A turning camera head is steadied by one ball bearing, and this part holds that bearing on the head's plastic base plate. Heights are from the plate's top face, positions from the bearing's axis.
- Bearing: 12.7 mm bore, 19.05 mm outside, 3.97 mm wide overall, with a 21 × 1 mm flange. The flange's underside sits 3.175 mm up.
- The plate has 6-32 threads at (±13.47, ±13.47) mm.
- Two screw heads, 6.7 mm across and 2.3 mm high, lie on the plate at (−14.15, ±5).
- The shaft that turns in the bearing has a 14.3 mm shoulder, 0.8 mm above the inner ring.
- A 25.4 mm disc turns above, its underside at 8.2 mm. Other moving parts pass at 10.1 mm.
- Side load on the bearing reaches 360 N when the head is knocked.
- Indoor use; 500 needed yearly.

The bearing needs a true, stiff seat, so the mount is milled from 6061-T6 and the seat bored to 19.04 mm. That is a light 0.01 mm press, enough for a thin ring that is also held between its flange and the shaft's shoulder. The seat's 0.3 mm lead-in leaves 2.67 mm of the bearing's side in contact, so at 360 N the seat pressure is about 360 / (19.05 × 2.67) = 7 MPa.

The mount is 3.175 mm thick, which puts the flange at its height and keeps the bearing's lower face 0.2 mm off the plate. A 22.86 mm ring surrounds the seat, and four 6 mm arms run diagonally to square lugs with 3.9 mm holes. R3.6 fillets join them.

The two screw heads would stand only 0.2 mm from the ring. Scallops open that to 0.5 mm and still leave 1.6 mm of wall beside the seat.

The model, in CadQuery:

```python
"""Bearing mount."""

from math import hypot, sqrt
import cadquery as cq

NO6_HEAD_D = 6.7
NO6_CLEAR = 3.9
CASE_MID = 10  # the middle of a four-screw pattern from the bearing's axis; only the pair at -x lies near the mount
EAR_PITCH_L = 48.3
EAR_PITCH_W = 10
CHANNEL_PCD = 38.1
PAN_OD = 19.05
MOUNT_T, MOUNT_RING_D, MOUNT_ARM_W, MOUNT_LUG, MOUNT_R = 3.175, 22.86, 6, 6.35, 3.6
MOUNT_EDGE = 0.2
MOUNT_SEAT = PAN_OD - 0.01  # bored; light, for the thin ring, which is captive between its flange and the shaft's shoulder
SEAT_LEAD_IN = 0.3
SCALLOP_GAP = 0.5  # round the heads of the two screws beside the ring
CORNERS = [(-1, -1), (1, -1), (1, 1), (-1, 1)]


def square_pattern(pcd):
    return [(i * pcd / sqrt(8), j * pcd / sqrt(8)) for i, j in CORNERS]


EAR_HOLES = [(CASE_MID + i * EAR_PITCH_L / 2, j * EAR_PITCH_W / 2) for i, j in CORNERS]
MOUNT_HOLES = square_pattern(CHANNEL_PCD)

lugs = cq.Workplane("XY").pushPoints(MOUNT_HOLES).rect(MOUNT_LUG, MOUNT_LUG).extrude(MOUNT_T)
scallops = (
    cq.Workplane("XY")
    .pushPoints([(x, y) for x, y in EAR_HOLES if x < 0])
    .circle(NO6_HEAD_D / 2 + SCALLOP_GAP)
    .extrude(MOUNT_T)
)

mount = (
    cq.Workplane("XY")
    .circle(MOUNT_RING_D / 2)
    .extrude(MOUNT_T)
    .union(cq.Workplane("XY").rect(CHANNEL_PCD, MOUNT_ARM_W).extrude(MOUNT_T))
    .union(cq.Workplane("XY").rect(MOUNT_ARM_W, CHANNEL_PCD).extrude(MOUNT_T))
    .rotate((0, 0, 0), (0, 0, 1), 45)
    .union(lugs)
    .edges("|Z")
    .filter(lambda e: hypot(e.Center().x, e.Center().y) < CHANNEL_PCD / 2 - MOUNT_LUG / 8)
    .fillet(MOUNT_R)
    .cut(scallops)
    .faces(">Z")
    .edges()
    .chamfer(MOUNT_EDGE)
)
mount = (
    mount.faces(">Z")
    .workplane(origin=(0, 0, 0))
    .cskHole(MOUNT_SEAT, MOUNT_SEAT + 2 * SEAT_LEAD_IN, 90)
    .faces(">Z")
    .workplane(origin=(0, 0, 0))
    .pushPoints(MOUNT_HOLES)
    .hole(NO6_CLEAR)
)

result = mount
```
